Users take this cover off a roller pump to change its tube. It shuts the housing, steadies the rotor's free end and keeps the tube's connectors down. Two per instrument, 1200 a year.

Datum: housing rim z = 0, on the motor's axis; x toward the connectors.

- Housing: x = -22.5 to 24, y = ±22.5, rear corners cut 13 mm. Its round track is 39.5 mm across at the rim and runs straight toward +x.
- Screws M3 at (20.3,±7), in bosses 6 mm across that rise to the rim.
- Front wall x = 21.2 to 24, with slots at y = ±17.2, 5 wide at the rim, sides leaning in 3 degrees. Connector necks, 3.5 across, lie in them at z = -12.5.
- Rotor: journal 4 mm for a 4 x 9 x 4 bearing at z = -1 to 3; shoulder 5.4 across below it; flange top at z = -4.

Allow 20 N sideways at the bearing. Splashes of saline and bleach occur.

Three jobs in one lid point to a moulding, and glass-filled PBT keeps its shape under the bearing. The plate is 3 mm thick with 0.6 degrees of draft and follows the housing's outline.

A lip 2 deep and 39.2 across centres the cover in the track with about 0.13 mm play. It stops at x = 8, well short of the screw bosses.

The bearing's seat is 9.1 mm wide, 0.1 more than the bearing, which is bonded in with the pump shut. It so lines up with the motor, not with the moulding's errors. It is first slipped onto the journal, down to the rotor's shoulder, which sets its height. A thin film of glue goes on its outer ring only, and the cover is then shut over it. Glue alone keeps it in the cover when the journal slips out, and has 113 mm2 for that. The boss round it ends at z = -2.2, 1.8 above the flange. The 20 N spread over 9 x 4 mm gives 0.6 MPa.

Bearing and journal end flush with the plate's top, so in a seat open there, splashes of saline and bleach would run into the bearing and corrode it. A cap 14 mm across and 2 high, moulded in one with the plate, therefore closes the seat. The bore runs up into it to z = 4, which clears the journal by 1 and leaves a roof 1 thick. This is why the bearing goes in from below.

Two tongues go down the slots to 0.2 mm above the connector necks, so these can't climb out. They taper 3 degrees like the slots, which also frees them from the mould.

CAD program (CadQuery, mm):

```python
"""Pump cover."""

import math
import cadquery as cq

PUMP_HALF = 22.5
PUMP_NOSE = 24
PUMP_H = 32
COVER_T = 3
PUMP_WALL = 2.8
DRAFT = 0.6
SHUT_OFF = 3
PUMP_SCREWS = [(20.3, -7), (20.3, 7)]
TUBE_D = 4.8
TUBE_Z = 19.5
TRACK_R = 19.6
NECK_D = 3.5
TUBE_R = TRACK_R - TUBE_D / 2
NECK_R = NECK_D / 2 + 0.1
SLOT_HALF = NECK_R + (PUMP_H - TUBE_Z) * math.tan(math.radians(SHUT_OFF))  # a connector's slot at the rim


def pump_outline():
    c = PUMP_HALF - 13
    points = [
        (-PUMP_HALF, -c),
        (-c, -PUMP_HALF),
        (PUMP_NOSE, -PUMP_HALF),
        (PUMP_NOSE, PUMP_HALF),
        (-c, PUMP_HALF),
        (-PUMP_HALF, c),
        (-PUMP_HALF, -c),
    ]
    return cq.Sketch().polygon(points).vertices().fillet(1)


cover = cq.Workplane("XY").placeSketch(pump_outline()).extrude(COVER_T, taper=DRAFT)

# a lip centres it in the track
lip = (
    cq.Workplane("XY")
    .circle(TRACK_R)
    .circle(TRACK_R - 1.8)
    .extrude(-2)
    .cut(cq.Workplane("XY", origin=(8, 0, 0)).box(20, 50, 10, centered=(False, True, True)))
)

# tongues hold the connectors down
tongues = (
    cq.Workplane("XY")
    .pushPoints([(PUMP_NOSE - PUMP_WALL / 2, y) for y in (-TUBE_R, TUBE_R)])
    .rect(PUMP_WALL - 0.2, 2 * SLOT_HALF - 0.4)
    .extrude(TUBE_Z + NECK_D / 2 + 0.2 - PUMP_H, taper=SHUT_OFF)
)

boss = cq.Workplane("XY").circle(13 / 2).extrude(-2.2)

# a cap keeps splashes off the bearing
cap = cq.Workplane("XY", origin=(0, 0, COVER_T)).circle(14 / 2).extrude(2, taper=DRAFT)

# the bearing enters from below and is bonded here with the pump shut, and so lines up with the motor
bearing = cq.Workplane("XY", origin=(0, 0, COVER_T + 1)).circle(9.1 / 2).extrude(-12)
screws = cq.Workplane("XY").pushPoints(PUMP_SCREWS).circle(3.4 / 2).extrude(12, both=True)

result = (
    cover.union(lip)
    .union(tongues)
    .union(boss)
    .union(cap)
    .cut(bearing)
    .cut(screws)
)
```
